- One of a pair that holds a tablet's mounting plate on a round mast; this one stands on the left of the mast.
- Datum: on the plate's back face, at the centre of the four holes for the two brackets. x left, v up along the plate, n backward from it.
- Mast: 40 mm tube on the centre line, 17° out of parallel with the plate, its top nearer.
- Two M6 bolts cross the mast along x, in 6.6 mm holes, at (v, n) = (-26.9, 47.1) and (7.6, 36.6).
- The plate has 4.5 mm holes at x = 37.5, v = ±37.5, screwed from the front with one tool, so the nuts behind must hold themselves.
- Other screw heads, 5.7 mm across, stand behind the plate at x = 55, v = ±62.
- Worst load: 100 N on the screen's edge, 125 mm from the mast's axis. This bracket's share is 217 N, square to the plate at its holes.
- Indoors, in plain view. Yearly need: 50.

The bracket turns from the mast's side to the plate's back, so a single bend does it: a cheek against the tube at x = 20 and a flange along the plate. It is 2 mm aluminium 5052-H32, laser-cut, bent, tumbled and powder coated.

The 17° lean is in the cheek's holes and outline, not in a second bend. Both holes are 6.6 mm for the M6 bolts. Their play and that of the mast's holes, 0.6 mm each over a pitch of 36 mm, let the plate tip by up to 1.9° either way, so it is set to its angle before the bolts are tightened.

The flange is 96 mm long, which puts 10.5 mm of sheet beyond each plate screw. It ends at x = 47 and v = ±48, clear of the other screw heads. M4 clinch nuts in it let the plate be screwed on from the front.

The load bends the sheet between screws and cheek: 217 N x 16.5 mm = 3.6 N m. Over 96 x 2² / 6 = 64 mm³ that is 56 MPa. The cheek takes the same moment round the bend, and keeps about 70 mm of width at the upper bolt: 77 MPa, which this alloy bears easily.

CAD program (CadQuery, mm):

```python
"""Left bracket: a cheek beside the mast, and a flange behind the plate.

Origin on the screen's face, 15.5 in front of the brief's datum. y is the brief's v; z points forward, so n = -15.5 - z.
"""

import cadquery as cq

SHEET, SHEET_R = 2, 2.5  # thickness and inside bend radius
BEND = SHEET + SHEET_R
CLEAR = {2: 2.4, 3: 3.4, 4: 4.5, 5: 5.5, 6: 6.6}  # clearance holes, ISO 273
CLINCH_HOLE = {3: 4.2, 4: 5.4, 5: 6.4, 6: 8.7}
MAST_Y = 68
MAST_D = 40
MAST_BOLT_Z = (932, 968)
TABLET_Y = 16
TABLET_Z, TABLET_TILT = 976, 17
TABLET = (250.6, 174.1, 7.5)
HOLDER_BACK = 3
HOLDER_RIB = (220, 4, 3)
HOLDER_REAR = -TABLET[2] - HOLDER_BACK
PLATE_FRONT = HOLDER_REAR - HOLDER_RIB[2]
PLATE_BACK = PLATE_FRONT - SHEET
MOUNT_PITCH, BRACKET_L, BRACKET_FLANGE = 75, 96, 27


def grid(w, l, at=(0, 0)):
    return sorted({(at[0] + i * w / 2, at[1] + j * l / 2) for i in (-1, 1) for j in (-1, 1)})


SCREEN_FRAME = cq.Location((0, TABLET_Y, TABLET_Z), (1, 0, 0), 90 - TABLET_TILT)


def seen_from(frame, point):
    """A point, given with the mast upright along z, in a frame's own coordinates."""
    return (frame.inverse * cq.Location(point)).toTuple()[0]


MOUNT_SCREWS = grid(MOUNT_PITCH, MOUNT_PITCH)

half, x = BRACKET_L / 2, MAST_D / 2
(_, v0, n0), (_, v1, n1) = (seen_from(SCREEN_FRAME, (0, MAST_Y, z)) for z in MAST_BOLT_Z)
start = PLATE_BACK - BEND - 8

flange = (
    cq.Workplane("XZ")
    .moveTo(x + BRACKET_FLANGE, PLATE_BACK)
    .lineTo(x + BEND, PLATE_BACK)
    .tangentArcPoint((x, PLATE_BACK - BEND), relative=False)
    .lineTo(x, start)
    .lineTo(x + SHEET, start)
    .lineTo(x + SHEET, PLATE_BACK - BEND)
    .tangentArcPoint((x + BEND, PLATE_BACK - SHEET), relative=False)
    .lineTo(x + BRACKET_FLANGE, PLATE_BACK - SHEET)
    .close()
    .extrude(half, both=True)
    .edges("|Z")
    .edges(">X")
    .fillet(4)
)

cheek = (
    cq.Workplane("YZ", origin=(x, 0, 0))
    .polyline([(-half, start), (half, start), (half, start - 4), (v1 + 10, n1 - 12), (-half, n0 - 14)])
    .close()
    .pushPoints([(v0, n0), (v1, n1)])
    .circle(CLEAR[6] / 2)
    .extrude(SHEET)
)

mount_holes = (
    cq.Workplane("XY", origin=(0, 0, PLATE_BACK))
    .pushPoints([p for p in MOUNT_SCREWS if p[0] > 0])
    .circle(CLINCH_HOLE[4] / 2)
    .extrude(-SHEET)
)

result = flange.union(cheek).cut(mount_holes)
```
